The front end of a robot's hip swings on a ball bearing, 17 x 26 x 5, and needs a short pivot that holds this bearing on a fixed arm. The arm is 7 mm thick; counted from its rear face, it has a 17 mm recess 1.5 mm deep and four holes for M3 screws on an 11.4 mm circle, and the bearing lies from 2 to 7 mm behind it. The bearing's inner ring is 19.9 mm across at its face. A landing puts up to 760 N across the pivot, the swing is less than 50°, and another bearing at the rear of the hip holds it lengthwise. The front bearing is already in the hip when the pivot goes in. Four a year, for use indoors.

The load acts only 4.5 mm from the arm: 760 N × 4.5 mm = 3.4 N m. A small turned piece in 7075 is enough, and the threads can be cut straight into it.

A pilot of 16.96 mm, 1.3 mm long, enters the arm's recess and takes the load across, so the four screws only clamp. Their M3 threads run right through the stub and leave 1.3 mm of wall outside them.

The journal is 16.98 mm, a sliding fit, because the hip is put together by pushing the stub into a bearing that is already in its housing. Between arm and bearing a 19.6 mm collar stays within the inner ring. It ends 0.3 mm short of the bearing. The rear bearing already fixes the hip lengthwise, and a tight collar would set the two against each other.

The part in build123d (millimetres):

```python
"""Roll stub."""

import math
from build123d import *

PLAY = 0.04  # off the shaft in a small pilot
LEAD = 0.4  # lead-in chamfer
B6803 = (17, 26, 5)
PIVOT_FLOOR = 56
ARM_Y = -70
ARM_T = 7
STUB_SCREW_R = 5.7
DOWN = (Align.CENTER, Align.CENTER, Align.MAX)


def polar(r, angle):
    return r * math.cos(math.radians(angle)), r * math.sin(math.radians(angle))


def circle_of(r, count, first=0):
    return [polar(r, first + 360 / count * k) for k in range(count)]


def bottom(z):
    """Looks down; its x is x."""
    return Plane((0, 0, z), (1, 0, 0), (0, 0, -1))


def chamfered(profile):
    """Corners of a turned profile; a third number breaks that corner by so much."""
    points = []
    for k, (r, z, *size) in enumerate(profile):
        for other in (profile[k - 1], profile[(k + 1) % len(profile)]) if size else ():
            length = math.dist((r, z), other[:2])
            points.append((r + (other[0] - r) * size[0] / length, z + (other[1] - z) * size[0] / length))
        points += [] if size else [(r, z)]
    return points


def half_section(profile):
    with BuildSketch(Plane.XZ) as section:
        with BuildLine():
            Polyline(*chamfered(profile), close=True)
        make_face()
    return section.sketch


def holes(plane, points, d, depth, lead=0):
    with Locations(plane), Locations(*points):
        Cylinder(d / 2, depth, align=DOWN, mode=Mode.SUBTRACT)
        if lead:
            Cone(d / 2, d / 2 + lead, lead, align=DOWN, mode=Mode.SUBTRACT)


STUB_COLLAR = -ARM_Y - ARM_T - PIVOT_FLOOR - B6803[2]
ROLL_STUB = [(0, -1.3), ((B6803[0] - PLAY) / 2, -1.3, LEAD), ((B6803[0] - PLAY) / 2, 0), (9.8, 0), (9.8, STUB_COLLAR - 0.3), (B6803[0] / 2 - 0.01, STUB_COLLAR - 0.3),
             (B6803[0] / 2 - 0.01, STUB_COLLAR + B6803[2], LEAD), (0, STUB_COLLAR + B6803[2])]

with BuildPart() as stub:
    revolve(half_section(ROLL_STUB), Axis.Z)
    holes(bottom(-2), circle_of(STUB_SCREW_R, 4), 3, 12)

result = stub.part
```
